A palm pushes this lever to work a vacuum pump, with 80 N centred 50 mm below the pivot. From the pivot's axis: the pump's hub is 7.2 mm wide and 8 mm across, on a 3 mm pin 16 mm long with a 3.3 mm knurl at one end. At rest the piston rod's 3 × 8 mm pin is 13 mm ahead and 39 mm above; the rod's eye is 6.2 mm across and 2.6 mm thick. The upper end rests on a vertical stop 16.5 mm ahead, at the rod's height. Squeezing must draw the rod back by 25.4 mm, and end against the grip's upright back, 25.5 mm ahead. A small plate, held by a 2.2 mm screw 16 mm below the rod pin, closes that pin's ends with ears 8.6 mm apart. 50,000 a year.

The rod pulls with up to 80 × 50/39 = 103 N, which ABS can carry in a deep enough section. I make an open channel 14 mm wide, with 3.2 mm sides and a 2.3 mm back. At its weakest, about 14 mm above the pivot, it sees about 20 MPa. The mould pulls square to the back, and one slide forms both pin holes.

At the pivot, cheeks widen it to 19 mm to seat the pin; their roots have a 1.2 mm radius because the bending is high there. The hole is 3.1 mm for the knurl. Two fins stiffen the back over the pivot.

The head narrows to 8.4 mm, so the closing plate's ears can straddle it, and is forked for the rod. Its front is cut to lie flat on the stop at rest. After 36° of swing a cross rib at the heel meets the grip along the rib's lower edge. Ridges on the back, 0.5 mm high, keep the palm from slipping.

The part in FreeCAD (millimetres):

```python
"""Lever, from its pivot's axis: x toward its back and z up along it. In the pump at rest, its top leans 22 degrees forward."""

import FreeCAD as App
import Part
from FreeCAD import Vector
from math import cos, radians, tan

CORE_DRAFT = 0.6
CORE_SLOPE = tan(radians(CORE_DRAFT))
PLAY = 0.2
PILOT_D = 1.75
TAIL_X = 65
PIVOT_X = 88.5
PIVOT_Z = -39
PIVOT_L = 16
PIVOT_HOLE = 3.1
CAP_NOSE = 7
LEAN = 22
LEVER_W, LEVER_WALL = 14, 2.3
SIDE_WALL = 3.2  # the channel's sides carry the bending and seat the pivot pin
FRONT, BACK, HUMP, TOP = -4.6, 5.5, 9, 44.5
HEEL = (-10.2, -64.3)  # the corner that meets the grip
HEAD_EDGE = [((TAIL_X + CAP_NOSE - PIVOT_X) / cos(radians(LEAN)) + z * tan(radians(LEAN)), z) for z in (TOP, 40)]  # lies flat on the stop at rest
FRONT_EDGE = [(HEAD_EDGE[1][0], 33.5), (FRONT, 28), (FRONT, -15), (-8.9, -41), HEEL, (-3.3, -88.5)]
BACK_EDGE = [(-1, -88.5), (HUMP, -17), (HUMP, 3.5), (BACK, 10)]
TOE_R, TOE_CORNER, NECK, HEAD_W = 2.1, 1.5, 37, 8.4
CHEEK_W, CHEEK_Y, CHEEK_BACK, CHEEK_ROOT = 9, 9.5, 4.2, 1.2
RIDGE_PITCH, RIDGE_H, RIDGE_W = 1.5, 0.5, 8.4
KEEPER_END = 14.5
KEEPER_SCREW = 25
FIN_Y, FIN_T = 1.8, 2.4
FIN_EDGE = [(BACK - 1, KEEPER_END - PLAY), (10, KEEPER_END - 1.2), (11.5, 10.5), (11.5, -12), (HUMP - 1.5, -26), (BACK - 1, -20)]
FORK_W, KEEPER_BOSS = 3.3, 9
PIN_D = 3
PIN_OFFSET = 2.6
PIN_UP = -PIVOT_Z / cos(radians(LEAN)) - PIN_OFFSET * tan(radians(LEAN))


def make_prism(points, direction):
    """The closed polygon through points, extruded along direction."""
    return Part.Face(Part.makePolygon([*points, points[0]])).extrude(direction)


def make_ridges(start, end):
    """A strip of grip ridges on the line from start to end, in the XZ plane."""
    along = end - start
    count, out = round(along.Length / RIDGE_PITCH), Vector(along.z, 0, -along.x).normalize()
    teeth = [start + along * (k / (2 * count)) + out * (0.1 + RIDGE_H * (k % 2)) for k in range(2 * count + 1)]
    points = [Vector(p.x, -RIDGE_W / 2, p.z) for p in (*teeth, end - out * 0.5, start - out * 0.5)]
    return make_prism(points, Vector(0, RIDGE_W, 0))


def make_lever_slab(outline, half_width, slope=CORE_SLOPE):
    """A side outline, half_width to each side at the pivot and narrower toward the back by slope, for draft."""
    plan = [Vector(x, side * (half_width - x * slope), -100) for x, side in ((-20, -1), (20, -1), (20, 1), (-20, 1))]
    side_points = [Vector(x, -half_width - 1, z) for x, z in outline]
    return make_prism(side_points, Vector(0, 2 * (half_width + 1), 0)).common(make_prism(plan, Vector(0, 0, 200)))


def make_channel():
    # The room inside the lever
    floor = [(x - LEVER_WALL, z + dz) for (x, z), dz in zip(BACK_EDGE, (4.5, 0, -0.6, -0.6))]
    room = make_lever_slab([(-15, floor[0][1] - 0.4), *floor, (BACK - LEVER_WALL, NECK - 2), (-15, NECK - 1.6)], LEVER_W / 2 - SIDE_WALL)
    return room.makeFillet(0.6, [e for e in room.Edges if abs(e.CenterOfMass.y) > 1 and e.CenterOfMass.x > 0])


lever = make_lever_slab([(FRONT_EDGE[0][0], NECK), *FRONT_EDGE, *BACK_EDGE, (BACK, NECK - 0.2)], LEVER_W / 2)
back_edges = [
    e for e in lever.Edges
    if e.Length > 6 and abs(e.CenterOfMass.y) > 6 and e.CenterOfMass.x > 3 and e.CenterOfMass.z < NECK - 1
]
lever = lever.makeFillet(1.2, back_edges)
lever = lever.fuse(make_lever_slab([*HEAD_EDGE, FRONT_EDGE[0], (BACK, NECK - 2), (BACK, TOP - 0.1)], HEAD_W / 2))

# toe
toe = BACK_EDGE[0][1]
tip_y = -LEVER_W / 2 - 0.2
tip_top, tip_bottom = Vector(0, tip_y, toe), Vector(0, tip_y, toe - 2 * TOE_R + 0.2)
tip_sides = Part.makePolygon([
    tip_top,
    Vector(FRONT_EDGE[-1][0], tip_y, toe + 0.2),
    Vector(FRONT_EDGE[-1][0], tip_y, toe - 2 * TOE_R + 0.1),
    tip_bottom,
])
tip_round = Part.Arc(tip_bottom, Vector(TOE_R, tip_y, toe - TOE_R + 0.1), tip_top).toShape()
tip = Part.Face(Part.Wire([*tip_sides.Edges, tip_round])).extrude(Vector(0, -2 * tip_y, 0))
tip = tip.makeFillet(TOE_CORNER, [min(tip.Edges, key=lambda e: e.CenterOfMass.z)])
lever = lever.fuse(tip)
lever = lever.fuse(make_lever_slab(FIN_EDGE, FIN_Y + FIN_T).cut(make_lever_slab(FIN_EDGE, FIN_Y, -CORE_SLOPE)))  # two fins over the pivot

foot, crest = [Vector(x, 0, z) for x, z in BACK_EDGE[:2]]
lever = lever.fuse(make_ridges(foot + (crest - foot) * 0.04, foot + (crest - foot) * 0.86))

cheeks = make_lever_slab([(FRONT, -CHEEK_W / 2), (CHEEK_BACK, -CHEEK_W / 2 + 0.3), (CHEEK_BACK, CHEEK_W / 2 - 0.3), (FRONT, CHEEK_W / 2)], CHEEK_Y)
cheeks = cheeks.makeChamfer(0.8, [e for e in cheeks.Edges if abs(e.CenterOfMass.y) > 1 and e.CenterOfMass.x > FRONT + 1])
lever = lever.fuse(cheeks).removeSplitter()
root_edges = [  # the lever bends most here
    e for e in lever.Edges
    if abs(abs(e.CenterOfMass.y) - LEVER_W / 2) < 0.1
    and FRONT + 1 < e.CenterOfMass.x < CHEEK_BACK + 0.1
    and abs(e.CenterOfMass.z) < CHEEK_W / 2 + 0.1
]
lever = lever.makeFillet(CHEEK_ROOT, root_edges)

# lips that spread the pivot's load, and run into the cheeks' faces without a step
lip = [(LEVER_W / 2, -15), (CHEEK_Y + 0.1, -4), (CHEEK_Y + 0.1, 4), (LEVER_W / 2, 28)]
lip_points = [Vector(FRONT, y, z) for y, z in [*lip, *[(-y, z) for y, z in reversed(lip)]]]
lips = make_prism(lip_points, Vector(1.4, 0, 0)).common(make_lever_slab([*FRONT_EDGE, *BACK_EDGE], CHEEK_Y))
lever = lever.fuse(lips).removeSplitter().cut(make_channel())

heel_x, heel_z = HEEL  # a cross rib meets the grip along its lower edge
lever = lever.fuse(make_lever_slab([HEEL, (1, heel_z - 0.15), (1, heel_z + 1.75), (heel_x + 0.2, heel_z + 1.6)], LEVER_W / 2 - 1))

# the pivot pin goes in from the far side
lever = lever.cut(Part.makeCylinder(PIVOT_HOLE / 2, 2 * CHEEK_Y, Vector(0, -PIVOT_L / 2, 0), Vector(0, 1, 0)))

# boss for the screw of the keeper, the plate that closes the rod pin's ends
boss_start, boss_dir = Vector(BACK - KEEPER_BOSS, 0, KEEPER_SCREW), Vector(1, 0, 0)
boss = Part.makeCone(2.3, 2.4, KEEPER_BOSS, boss_start, boss_dir)
pilot = Part.makeCone(PILOT_D / 2 - 0.08, PILOT_D / 2 + 0.02, KEEPER_BOSS, boss_start, boss_dir)
lever = lever.fuse(boss).removeSplitter().cut(pilot)

fork = [(FRONT, NECK - 2.5), (HUMP, NECK - 2.7), (HUMP, TOP + 1), (FRONT, TOP + 1)]  # a fork for the rod, and a hole for its pin
lever = lever.cut(make_lever_slab(fork, FORK_W / 2, -CORE_SLOPE))
lever = lever.cut(Part.makeCylinder((PIN_D + PLAY) / 2, LEVER_W, Vector(PIN_OFFSET, -LEVER_W / 2, PIN_UP), Vector(0, 1, 0)))

result = lever.removeSplitter()
Part.show(result)
```
